The spray tank of a drone must hold 35 litres (40 kg) of crop chemicals, with x from the mid-plane, y rearward and z up from the ground. Two rails, out to x = ±184, and a battery tray lie above z = 283; the rails reach up to z = 353. Beside them, plates of the frame reach out to x = ±203 between z = 350 and 353, and further out forward of y = −63 and behind y = 79. Two supports carry it on flat tops at z = 115, from x = ±204 to ±240 and y = −40 to 80, with lips rising outward at 38° and M5 screws at x = ±254, z = 126, y = −17 and 57. Below z = 115, everything outside x = ±200 belongs to the legs, which also pass the front corners on lines from (±165, −117, 327) to (±234, −390, 148), 32 mm thick. Pumps fill a space 155 mm wide forward of y = −105. It needs a filler each side (86 mm spigot, 118 mm cap), an outlet beneath (46 mm spigot) and a 22 mm hole on top for a level sensor, behind y = 130. Yearly need: 2,000.

HDPE resists crop chemicals and takes knocks. Rotational moulding makes this hollow, lobed shape in one piece, with a mould that 2,000 a year can pay for. The wall is 4.5 mm and edges are rounded to 14 mm, so that powder flows and builds up evenly.

The body spans 536 by 525 mm and 204 mm of height, using the room between the legs. At the front a recess, about 210 mm wide at its mouth and narrowing rearward, leaves two lobes round the pumps. Slanted facets cut the corners where the legs pass. Steps at z = 115 let the weight rest on the supports; closed inserts in 12 mm holes take their screws.

The filler spouts lean 20° outward. Standing upright at x = 223, a 118 mm cap would reach in to x = 164 and hit the rail. Leaning, it also clears the frame's plates, by about 4 mm. The necks are welded on, because moulded threads would be too rough here. The outlet opens in the lowest face, so the tank drains.

The top lies at z = 280, 3 mm below the rails, and the front upper facets clear the legs by 4.8 mm, because rotational moulding varies by about 1%: 1.7 mm over the 168 mm from supports to rails, and nearly 3 mm at the legs. With its top at z = 283 and those two facets 3 mm further out, the tank would touch the rails and clear the legs by only 1.6 mm, so many tanks would bind. The gaps cost about 0.6 litres, and the tank still holds 35.

CAD program (CadQuery, mm):

```python
"""Tank."""

import math
import cadquery as cq

SLEEVE_Y = 20
SLEEVE_Z = 96
SLEEVE_D = 38
TANK_BOLTS = 37
TANK_LOW, TANK_TOP, TANK_WALL, TANK_R = 76, 280, 4.5, 14  # the top stays 3 mm below the rails
TANK_STEP = SLEEVE_Z + SLEEVE_D / 2
TANK_SIDE = [(212, TANK_TOP), (268, 222), (268, 137), (240, TANK_STEP)]
TANK_END = [(-194, TANK_TOP), (-280, 205), (-280, 158), (-230, TANK_LOW), (184, TANK_LOW), (245, 165), (245, 235), (196, TANK_TOP)]
TANK_CORNERS = [[(268, -166, 222), (268, -166, 137), (185, -275, 180)], [(268, 134, 222), (268, 134, 137), (195, 240, 180)],
                [(195, -127, TANK_TOP), (261, -173, 205), (175, -261, 207)]]  # the last passes under a front leg
RECESS_X, RECESS_Y, BELLY_X = 103, -92, 190
NECK_AT, NECK_LEAN, NECK_TOP, NECK_BLEND = (223, 10, 222), 20, 122, 6
NECK_D = 108
NECK_H = 20
MOUTH_D = 86
SUMP_Y = -30
DRAIN_D = 46
GAUGE_Y, GAUGE_D = 147, 22

CHINE = [cq.Vector(x, 0, z) for x, z in TANK_SIDE[2:]]  # the tank's slanted face that lies on a support's lip
CHINE_UP = (CHINE[0] - CHINE[1]).normalized()
CHINE_OUT = cq.Vector(CHINE_UP.z, 0, -CHINE_UP.x)
CHINE_MID = (CHINE[0] + CHINE[1]) * 0.5
NECKS = [cq.Location((side * NECK_AT[0], *NECK_AT[1:]), (0, side * NECK_LEAN, 0)) for side in (1, -1)]
TANK_FACETS = [[(0, *a), (0, *b), (9, *b)] for a, b in zip(TANK_END, [*TANK_END[1:], TANK_END[0]])]  # three corners of each
TANK_FACETS += [[(side * x, y, z) for x, y, z in facet] for side in (1, -1)
                for facet in [*TANK_CORNERS, *([(x0, 0, z0), (x1, 0, z1), (x1, 9, z1)] for (x0, z0), (x1, z1) in zip(TANK_SIDE, TANK_SIDE[1:]))]]


def tank_core():
    """What lies one corner radius inside the tank's faces."""
    core = cq.Workplane("XY").box(700, 700, 700)
    for facet in TANK_FACETS:
        a, b, c = (cq.Vector(*p) for p in facet)
        out = (b - a).cross(c - a).normalized()
        out = out * math.copysign(1, out.dot(a - cq.Vector(0, 0, 180)))
        core = core.cut(cq.Workplane(cq.Plane(origin=a - out * TANK_R, normal=out)).rect(2000, 2000).extrude(1000))
    recess = (
        cq.Workplane("XY")
        .polyline([(RECESS_X + 7, -330), (RECESS_X - 12, RECESS_Y), (12 - RECESS_X, RECESS_Y), (-RECESS_X - 7, -330)])
        .close()
        .offset2D(TANK_R, "intersection")
        .extrude(300)
        .edges("|Z and >Y")
        .fillet(22 + TANK_R)
    )
    steps = (
        cq.Workplane("XZ")
        .polyline([(BELLY_X - 28, 40), (320, 40), (320, TANK_STEP), (BELLY_X + 4, TANK_STEP)])
        .close()
        .offset2D(TANK_R, "intersection")
        .extrude(330, both=True)
        .edges("|Y and >Z")
        .edges("<X")
        .fillet(10 + TANK_R)
        .mirror("YZ", union=True)
    )
    return core.cut(recess).cut(steps)


def tank_body(wall=0):
    r, top = NECK_D / 2, NECK_TOP - NECK_H
    skins = tank_core().shell(TANK_R - wall).shells().vals()
    skin = max(skins, key=lambda s: s.BoundingBox().xlen)
    body = cq.Workplane(obj=cq.Solid.makeSolid(skin))
    spout = (
        cq.Workplane("XZ")
        .polyline([(0, -18), (38 - wall, -18), (r - wall, top - 11), (r - wall, top - wall), (0, top - wall)])
        .close()
        .revolve(360, (0, 0), (0, 1))
        .edges(">Z")
        .fillet(7 - wall)
    )
    for neck in NECKS:
        body = body.union(spout.val().moved(neck))
    # the seams between the conical spouts and the tank
    return body.faces("%CONE").edges("not(%LINE or %CIRCLE)").fillet(NECK_BLEND + wall)


INSERT_D = 12
inserts = (
    cq.Workplane(cq.Plane(origin=(CHINE_MID.x, SLEEVE_Y, CHINE_MID.z), xDir=(0, 1, 0), normal=CHINE_OUT))
    .pushPoints([(TANK_BOLTS, 0), (-TANK_BOLTS, 0)])
    .circle(INSERT_D / 2)
    .extrude(7, both=True)
    .mirror("YZ", union=True)
)
gauge = cq.Workplane("XY", origin=(0, GAUGE_Y, TANK_TOP)).circle(GAUGE_D / 2).extrude(7, both=True)
drain = cq.Workplane("XY", origin=(0, SUMP_Y, TANK_LOW)).circle(DRAIN_D / 2).extrude(7, both=True)
mouth = cq.Workplane("XY", origin=(0, 0, NECK_TOP - NECK_H)).circle(MOUTH_D / 2).extrude(7, both=True)

result = tank_body().cut(tank_body(TANK_WALL)).cut(inserts).cut(gauge).cut(drain)
for neck in NECKS:
    result = result.cut(mouth.val().moved(neck))
```
